Inside a wardrobe, two drawers run between a pair of upright walls; this is the right-hand one. Depths are from the front edge of the wardrobe's sides, heights from the floor.

- It stands between level panels whose faces are at heights 68 and 541. The wardrobe's side is 74 mm to the right of its drawer face, and the back is at depth 611.
- From both panels, on a line 9 mm from the drawer face, bolts project 34 mm at depths 133 and 549, and 8 mm dowels up to 20 mm at 165 and 517. Cams 15 mm across and 13 high catch the bolts; once the wardrobe stands, only the drawer face can be reached.
- A filler strip meets its front edge at depth 88, with 8 mm dowels projecting 19 mm at heights 144.5, 304.5 and 464.5.
- Runner screws, 3.5 mm, enter 14 mm at heights 149 and 386, depths 125, 349 and 477.
- Each runner brings 160 N, acting 234 mm before the front edge when open.
- 1,500 a year.

With a drawer out, the runner tries to turn on its screws. Taking the first and last alone, the front one carries 160 × (234 + 352 + 37) / 352 = 283 N in shear, which the board must hold without its pilots breaking through.

I use 18 mm melamine-faced MDF, which puts the bolts at mid thickness. The wall is 473 mm high and 500 deep, ending at depth 588, well behind the last bolt. The runner pilots are 2.5 mm across and 14.5 deep, leaving 3.5 mm.

The cams go into the drawer face, 34 mm from the top and bottom edges. There they can be turned before the drawers go in, and they clear the 45 mm runners. Their 13.5 mm bores leave 4.5 mm of board.

The wall is sawn, bored on the router from the drawer face, and then bored in its edges in a jig.

CAD program (CadQuery, mm):

```python
"""Right spacer.

y is the depth from the front edge of the wardrobe's sides. z = 0 is at the
wall's mid height, 304.5 above the floor, and x = 0 at mid thickness, with the
drawer face at x = -9.
"""

import cadquery as cq

BOARD = 18
FLOOR_GAP = 10
PLINTH_H = 40
BASE_Z = FLOOR_GAP + PLINTH_H
BOTTOM_Z = BASE_Z + BOARD / 2
COVER_Z = 550
PITCH, FIRST_ROW = 32, 37
CAM_D, CAM_H, CAM_REACH = 15, 13, 34
CAM_Y = (FIRST_ROW + PITCH, FIRST_ROW + 16 * PITCH)
DOWEL_D, DOWEL_L, DOWEL_IN, DOWEL_ROOM = 8, 30, 11, 1  # room at each end; an upright dowel stands in the lower hole
CAM_BORE = (CAM_D, CAM_H + 0.5)
BOLT_BORE = (8, 30)
DOWEL_EDGE = (DOWEL_D, DOWEL_L - DOWEL_IN + DOWEL_ROOM)
SCREW_PILOT = (2.5, 14.5)
FRONT_Y = 70  # front face of the filler strip, which is one board thick
FRONT_Z = (84, 321)
BLOCK_Y, BLOCK_Z = FRONT_Y + BOARD, (BOTTOM_Z + COVER_Z) / 2
BLOCK_H = COVER_Z - BOTTOM_Z - BOARD
SPACER_D, SPACER_CAM_Y = 500, (FIRST_ROW + 3 * PITCH, CAM_Y[1])
SPACER_DOWEL_Y = (SPACER_CAM_Y[0] + PITCH, SPACER_CAM_Y[1] - PITCH)
FILLER_DOWEL_Z = (-5 * PITCH, 0, 5 * PITCH)
RUNNER_Z = 60
RUNNER_SCREW_Y = [FIRST_ROW + n * PITCH for n in (0, 7, 11)]
BOX_UP = 5
BOTH = (-1, 1)


def make_right_spacer():
    side = cq.Workplane("ZY", origin=(-BOARD / 2, 0, 0))
    front = cq.Workplane("XZ", origin=(0, BLOCK_Y, 0))

    spacer = cq.Workplane("XY", origin=(0, BLOCK_Y, 0)).box(
        BOARD, SPACER_D, BLOCK_H, centered=(True, False, True)
    )
    for s in BOTH:
        # local x runs along the depth of the block
        edge = cq.Workplane(cq.Plane((0, 0, s * BLOCK_H / 2), (0, 1, 0), (0, 0, s)))
        spacer = (
            spacer.copyWorkplane(edge)
            .pushPoints([(y, 0) for y in SPACER_CAM_Y])
            .hole(*BOLT_BORE)
            .copyWorkplane(side)
            .pushPoints([(s * (BLOCK_H / 2 - CAM_REACH), y) for y in SPACER_CAM_Y])
            .hole(*CAM_BORE)
            .copyWorkplane(edge)
            .pushPoints([(y, 0) for y in SPACER_DOWEL_Y])
            .hole(*DOWEL_EDGE)
        )
    return (
        spacer.copyWorkplane(front)
        .pushPoints([(0, z) for z in FILLER_DOWEL_Z])
        .hole(*DOWEL_EDGE)
        .copyWorkplane(side)
        .pushPoints([(z + BOX_UP + RUNNER_Z - BLOCK_Z, BLOCK_Y + y)
                     for y in RUNNER_SCREW_Y for z in FRONT_Z])
        .hole(*SCREW_PILOT)
    )


result = make_right_spacer()
```
